One end of a lift-off engine hood needs its side plate, with cooling air and exhaust passing through it.

Coordinates are y forward from the bulkhead and z up from the deck. The hood's folded top sheet, aluminium, follows (4, 777), (260, 777), (690, 640), (690, 0), with 6 mm outside bend radii, and is welded to this plate. A 380 mm square oil cooler stands just inside, centred at (405, 410). A 404 mm square grille covers the air opening from outside; it is centred at (402, 405), with M6 screws at ±192 both ways.

The 45 mm tail pipe passes at (275, 705). Its flange has three M6 screws on a 68 mm circle. Two hand latches pull down on keepers, each held by one M6 screw, at (37, 238) and (662, 238).

The complete hood is lifted by hand, so weight counts. Outdoor use. 25 a year.

The plate is welded to an aluminium sheet and lifted by hand, so it is aluminium too: 3 mm 5052, about 3 kg. It is a flat laser blank with no folds, since the welded edge of the top sheet stiffens three of its sides.

The outline follows the top sheet, with 6 mm radii where that sheet bends, so the weld gap stays even.

The air opening is 360 mm square. That exposes most of the cooler and leaves a 22 mm border under the grille for its screws. In front of the opening 108 mm of plate remains, which carries the front latch's pull.

The tail pipe gets a 47 mm hole, 1 mm clear all round; its flange covers the gap. All nine M6 screws go into self-clinching nuts in 8.7 mm holes. Threads cut in 3 mm aluminium would soon strip, and nobody can hold a loose nut behind a closed hood.

The part in build123d (millimetres):

```python
"""Right cover side."""

import math
from build123d import *

SIDES = RIGHT, LEFT = 1, -1
SHEET, BEND_R = 3, 3
CLINCH_HOLE = 8.7  # self-clinching nut M6
HOUSING_H = 777
COVER_L = 690
COVER_FLAT = 260
COVER_FRONT_H = 640
GRILLE = 404
GRILLE_AT = (402, 405)
GRILLE_SCREW = 192
EXHAUST_AT = (275, 705)
TAIL_PCD = 68
TAIL_PIPE = (45, 2, 60)
LATCH_Y = (37, 662)
KEEPER_H = 238
CUT = Mode.SUBTRACT


def polar(diameter, angles):
    """Points on a pitch circle: at the angles given, or so many at even steps."""
    angles = [360 * k / angles for k in range(angles)] if isinstance(angles, int) else angles
    return [(diameter / 2 * math.cos(math.radians(a)), diameter / 2 * math.sin(math.radians(a))) for a in angles]


def corners(x, y):
    return [(a * x, b * y) for a in SIDES for b in SIDES]


def moved(points, origin):
    return [(x + origin[0], y + origin[1]) for x, y in points]


def outline(*points, r=0, mode=Mode.ADD):
    """Sketch feature: a polygon whose corners have the radius r, or their own third value."""
    with BuildSketch(mode=Mode.PRIVATE) as polygon:
        Polygon(*[p[:2] for p in points], align=None)
        for x, y, *own in points:
            if radius := (own or [r])[0]:
                fillet(polygon.vertices().sort_by_distance((x, y, 0))[0], radius)
    add(polygon.sketch, mode=mode)


def discs(d, *points, mode=Mode.ADD):
    with Locations(*points):
        Circle(d / 2, mode=mode)


def holes(d, *points):
    discs(d, *points, mode=CUT)


COVER_BACK = SHEET + 1
COVER_LINE = [(COVER_BACK, HOUSING_H), (COVER_FLAT, HOUSING_H), (COVER_L, COVER_FRONT_H), (COVER_L, 0)]
TAIL_SCREWS = polar(TAIL_PCD, 3)
exhaust = True

with BuildPart() as side:
    with BuildSketch(Plane.YZ):
        outline((COVER_BACK, 0), COVER_LINE[0], *[(*p, SHEET + BEND_R) for p in COVER_LINE[1:3]], COVER_LINE[3])
        with Locations(GRILLE_AT):
            RectangleRounded(GRILLE - 44, GRILLE - 44, 6, mode=CUT)
        holes(CLINCH_HOLE, *moved(corners(GRILLE_SCREW, GRILLE_SCREW), GRILLE_AT), *[(y, KEEPER_H) for y in LATCH_Y])
        if exhaust:
            holes(TAIL_PIPE[0] + 2, EXHAUST_AT)
            holes(CLINCH_HOLE, *moved(TAIL_SCREWS, EXHAUST_AT))
    extrude(amount=SHEET / 2, both=True)

result = side.part
```
